A marine sextant lies face up on a table between sights, and this piece holds up one end of its limb. It stands under a 3 mm frame plate, which has a 3.4 mm hole countersunk from above for an M3 screw, and the table is 49 mm below the plate's underside. The sextant weighs 17 N, but the piece may also be knocked sideways at its lower end with 50 N. It lives in salt spray and is wiped with fresh water; 600 are needed a year.

The height is fixed at 49 mm, and the sideways knock is the real load: 50 x 49 = 2,450 N·mm at the frame.

I turn the leg from free-machining brass bar and paint it. The top is 10 mm across, so the knock tips it about a 5 mm radius and pulls 490 N on the screw, which an M3 carries easily. Around the 3 mm thread the bending stress is only about 25 MPa.

An M3 x 8 countersunk screw leaves 5 mm below the plate. The thread is 8 mm long in a hole drilled 10 mm deep, so the screw never bottoms.

The first 12 mm stay cylindrical around that hole. Below it the leg tapers to 5 mm, since the bending moment falls toward the tip, and ends in a chamfer with a 3 mm flat.

The part in OpenSCAD (millimetres):

```openscad
// Leg.

$fn = 96;

PITCH = [[1.6, 0.35], [2.5, 0.45], [3, 0.5], [4, 0.7]];
FACE = 52;  // the frame's face above the table
FRAME_T = 3;
LEG_D = 10;
LEG_TIP = 4;

LEG_L = FACE - FRAME_T;
LEG = [[LEG_D, 0], [LEG_D, -12], [LEG_TIP + 1, 1 - LEG_L], [LEG_TIP - 1, -LEG_L]];
END_TAP = [3, 8, 10];  // thread, its length, the hole's depth

eps = 0.01;

// A turned piece from the [diameter, z] corners of its half section.
module turned(outline) {
    rotate_extrude()
        polygon([for (p = outline) [p[0] / 2, p[1]]]);
}

// A tapped hole down from the origin; it ends in the drill's point.
module tap(d, thread, depth) {
    drill = d - lookup(d, PITCH);
    tip = depth + drill / 2 / tan(59);
    turned([[0, eps], [d, eps], [d, -thread], [drill, -thread], [drill, -depth], [0, -tip]]);
}

module leg() {
    difference() {
        turned(concat([[0, 0]], LEG, [[0, -LEG_L]]));
        tap(END_TAP[0], END_TAP[1], END_TAP[2]);
    }
}

leg();
```
